A laser head hangs on a flat steel bar, and the bar has to be carried in front of a robot's tool flange. This part stands between them. Datum: the flange face, with distances outward.

- Flange to ISO 9409-1-50-4-M6: Ø63, recess Ø31.5 H7 × 6 deep, four M6 threads on Ø50 (0°, 90° and so on), and a Ø6 pin on the same circle at 45°, standing out 5 mm.
- Bar: 5 mm thick, back face at 29 mm, four Ø6.6 holes on a Ø38 circle at 45°.
- The bar covers two of the flange's screws, so this part is fitted first.
- Load: 10 kg with its centre 100 mm out and 100 mm off the axis, 14 N m at rest; 44 N m peak torque about the axis.
- The head must return to its place after removal.
- Quantity: 400 a year.

Everything here is on circles about one axis, so the part is turned from 6061-T6, drilled from both ends and anodised. Aluminium keeps weight off the wrist.

A spigot of Ø31.47 × 5 centres it in the flange's recess. A Ø6.1 hole, 6 deep, drops over the pin, so it goes back at the same angle, to within about 0.2°.

The body fills the 29 mm to the bar. Four M6 screws to the flange sit in Ø11 counterbores that leave 10 mm under the heads. The heads are thus well below the front face, and the bar lies flat over two of them. Ø66 outside leaves 2.5 mm of wall round these counterbores.

The bar's M6 threads are 14 deep and lie at 45°, between the counterbores, with 9 mm of metal to each. A Ø20 bore takes out weight where no screw needs the metal.

This part comes off only after the bar, and M6 screws in Ø6.6 holes don't place the bar: with them alone it can shift 0.3 mm or turn 0.9° either way, which is 1.6 mm at 100 mm off the axis. The front face therefore has two Ø5 holes, 7 deep and reamed after anodising, for pressed-in pins 12 long, one round and one diamond. The pins stand out 5 mm, as far as the bar is thick. They lie diagonally across the axis, each 24 mm from it along the 40 mm wide bar and 12 mm to the side, with at least 3.6 mm of metal round their holes. The diamond pin is free along the line between the two, and bears across it.

The bar's designer is asked for two holes at the same places, reamed to Ø5 H7 and kept free of paint. On pins with g6 heads they have at most 0.012 mm of play either way. Over the 53.7 mm between the pins that is a turn of 0.026° either way, and the bar comes back to within 0.05 mm either way at 100 mm off the axis.

The head comes off the bar first, as it covers the bar's screws. Its own M5 screws to the bar have 0.25 mm of play either way, so that joint needs pins too. The head's designer is asked for two of the same pins, pressed 7 mm into the head's 9 mm back plate, 94 mm apart and midway between its upper and lower M5 screws, and the bar's designer for two more Ø5 H7 holes to suit. Until that joint has them, the head does not return to its place.

CAD program (OpenSCAD, mm):

```openscad
// Head adapter.

$fn = 96;
eps = 0.01;

PITCH = 1;       // M6
CLEAR = 6.6;     // ISO 273, medium
TAP_ROOM = 2.5;  // pitches drilled past a blind thread

PLAY = 0.03;     // off the diameter of a pilot
PILOT_D = 31.5 - PLAY;
PILOT_L = 5;
TOOL_BOLTS_D = 50;
TOOL_PIN = 25 * [cos(45), sin(45)];
ADAPTER_D = 66;
ADAPTER_L = 29;
ADAPTER_SEAT = 10;
BORE_D = 20;
EDGE = 0.5;
BAR_BOLTS_D = 38;
BAR_BOLTS_M = 6;
BAR_PINS = [[12, 24], [-12, -24]];  // a round and a diamond pin, 5 x 12, place the bar, which runs along y

// a ring of four screws
module ring(d, start = 0) {
    for (k = [0:3])
        rotate(start + 90 * k) translate([d / 2, 0, 0]) children();
}

// a hole from the top face down
module top_hole(d, depth) {
    translate([0, 0, ADAPTER_L - depth]) cylinder(d = d, h = depth + eps);
}

// a hole from the tool's face, z = 0, up
module bottom_hole(d, depth) {
    translate([0, 0, -eps]) cylinder(d = d, h = depth + eps);
}

// the round piece, with its outside corners chamfered
module body() {
    pilot = PILOT_D / 2;
    outer = ADAPTER_D / 2;
    inner = BORE_D / 2;
    rotate_extrude()
        polygon([
            [inner + EDGE, -PILOT_L],
            [pilot - EDGE, -PILOT_L],
            [pilot, -PILOT_L + EDGE],
            [pilot, 0],
            [outer - EDGE, 0],
            [outer, EDGE],
            [outer, ADAPTER_L - EDGE],
            [outer - EDGE, ADAPTER_L],
            [inner + EDGE, ADAPTER_L],
            [inner, ADAPTER_L - EDGE],
            [inner, -PILOT_L + EDGE]
        ]);
}

difference() {
    body();

    // dowel hole
    translate(TOOL_PIN) bottom_hole(6.1, 6);

    // screw holes and screw seats
    ring(TOOL_BOLTS_D) {
        bottom_hole(CLEAR, ADAPTER_L);
        top_hole(11, ADAPTER_L - ADAPTER_SEAT);
    }

    // bar threads
    ring(BAR_BOLTS_D, 45) {
        top_hole(BAR_BOLTS_M, 14);
        top_hole(BAR_BOLTS_M - PITCH, 14 + TAP_ROOM * PITCH);
    }

    // bar pin holes, reamed after anodising
    for (at = BAR_PINS)
        translate(at) top_hole(5, 7);
}
```
